We need a coloured centre piece for the outer cover of a powered knee. It is the outermost point of the joint, so it meets door frames and chair legs first, and it must not catch on clothing.

It sits in a round recess of the aluminium cover, 55 mm in diameter and 2.8 mm deep, measured from the cover's flat front face. The recess floor is flat and closed, and nothing may pierce it, because the motor's electronics lie behind. Nothing turns here and no working load passes through. Expect knocks, sweat and rain. Keep it light, since it is worn on the leg. 200 a year.

The recess floor must stay whole, so the cap is bonded and needs no screws. I turn it from 6061 and paint it red. Cap and cover then expand alike, and the bond is not strained as the motor warms.

The rim is 54.9 mm across, which leaves 0.05 mm all round for a close, centred fit. A coat of paint is about as thick as that gap, and the adhesive would hold only as well as the paint under it. So the foot and the lowest 2.8 mm of the rim are masked and stay bare. The cap is 5.8 mm high and stands 3 mm proud of the cover. Its front is very slightly domed with a rounded edge, so cloth slides off.

Behind, it is hollowed 3.8 mm deep over a 49 mm diameter. That removes π × 24.5² × 3.8 = 7,200 mm³, or 19 g, about half of a solid disc. What remains is a front 2 mm thick at the centre and a 3 mm rim, which gives the adhesive a flat ring to hold on. A small chamfer at its foot keeps it off the recess corner.

CAD program (build123d, mm):

```python
"""Hub cap. Bonded into the cover's recess. The cover's front face is at z = 50, the recess floor at z = 47.2, and z points outward."""

from build123d import *

EDGE = 0.4  # broken edges
CAP_R, CAP_Z, CAP_TOP = 27.5, 47.2, 53


def outline(*corners, r=0):
    """A face through corners (x, y) or (x, y, radius)."""
    with BuildSketch() as sketch:
        Polygon(*[c[:2] for c in corners], align=None)
        for corner in corners:
            radius = corner[2] if len(corner) > 2 else r
            if radius:
                fillet(sketch.vertices().sort_by_distance(corner[:2])[0], radius)
    face = sketch.face()
    return face if face.normal_at().Z > 0 else -face


def turned(profile):
    """The solid that a profile of (radius, z) or (radius, z, fillet) sweeps about z."""
    return Solid.revolve(Plane.XZ * outline(*profile), 360, Axis.Z)


CAP_RIM = [(CAP_R - 0.05 - EDGE, CAP_Z), (CAP_R - 0.05, CAP_Z + EDGE), (CAP_R - 0.05, CAP_TOP - 0.6, 2), (12, CAP_TOP, 200), (0, CAP_TOP)]
CAP_HOLLOW_R, CAP_HOLLOW_Z = CAP_R - 3, CAP_TOP - 2

with BuildPart() as cap:
    add(turned([(0, CAP_HOLLOW_Z), (CAP_HOLLOW_R, CAP_HOLLOW_Z), (CAP_HOLLOW_R, CAP_Z), *CAP_RIM]))

result = cap.part
```
